Each fingertip of a sensor glove has a curved metal plate, 0.76 mm thick, and the end of a 0.8 mm cord must be held on its outside by a closed loop. The plate offers a 1.5 mm hole, countersunk at 90 degrees to 2.2 mm on the finger's side, where nothing may stand proud. The crimp that closes the loop begins 2.4 mm from the hole's axis. The cord pulls along the plate toward the hand, with 20 N when a fingertip snags, and it must not slip off when slack. Five a year are needed, for dry indoor use.

The loop needs a post it cannot climb, and the finger's side must end flush. A turned 6061-T6 stud gives both, and its spigot can be riveted over into the countersink.

The neck is 2 mm across in a groove 1.1 mm high, which takes the 0.8 mm cord with a little room. A 0.7 mm flange below keeps the cord off the plate, and a 0.9 mm head above holds a slack loop. Flange and head are 4 mm across, so they end 0.4 mm short of the crimp. The head's edge has a 0.6 mm radius so that it does not snag.

The spigot is 1.44 mm for the 1.5 mm hole. It is drawn straight, as it is turned, because the 2.2 mm tail that riveting gives it could not enter the hole. It is 1.05 mm long: the hole and its countersink hold 1.68 mm³, which takes 1.03 mm of the spigot's 1.63 mm² section. The cord pulls 1.25 mm above the plate: 20 × 1.25 = 25 N mm, or 85 MPa in the spigot even if the flange gave no support. That is about a third of the alloy's yield.

CAD program (FreeCAD, mm):

```python
"""Cord anchor, as turned; its straight spigot is then riveted into the plate."""

import FreeCAD as App
import Part
from FreeCAD import Vector

ANCHOR_D, ANCHOR_NECK, ANCHOR_SPIGOT = 4, 2, 1.5
ANCHOR_FLANGE, ANCHOR_GROOVE, ANCHOR_HEAD = 0.7, 1.1, 0.9
ANCHOR_EDGE = 0.6
ANCHOR_PIN, ANCHOR_PIN_L = ANCHOR_SPIGOT - 0.06, 1.05  # long enough to fill the hole and the countersink under the plate when riveted flush

neck, top = ANCHOR_FLANGE + ANCHOR_GROOVE, ANCHOR_FLANGE + ANCHOR_GROOVE + ANCHOR_HEAD

pin = Part.makeCylinder(ANCHOR_PIN / 2, ANCHOR_PIN_L, Vector(0, 0, -ANCHOR_PIN_L))
flange = Part.makeCylinder(ANCHOR_D / 2, ANCHOR_FLANGE)
groove = Part.makeCylinder(ANCHOR_NECK / 2, ANCHOR_GROOVE, Vector(0, 0, ANCHOR_FLANGE))
head = Part.makeCylinder(ANCHOR_D / 2, ANCHOR_HEAD, Vector(0, 0, neck))
head = head.makeFillet(ANCHOR_EDGE, [e for e in head.Edges if abs(e.CenterOfMass.z - top) < 1e-4])

result = pin.multiFuse([flange, groove, head]).removeSplitter()
Part.show(result)
```
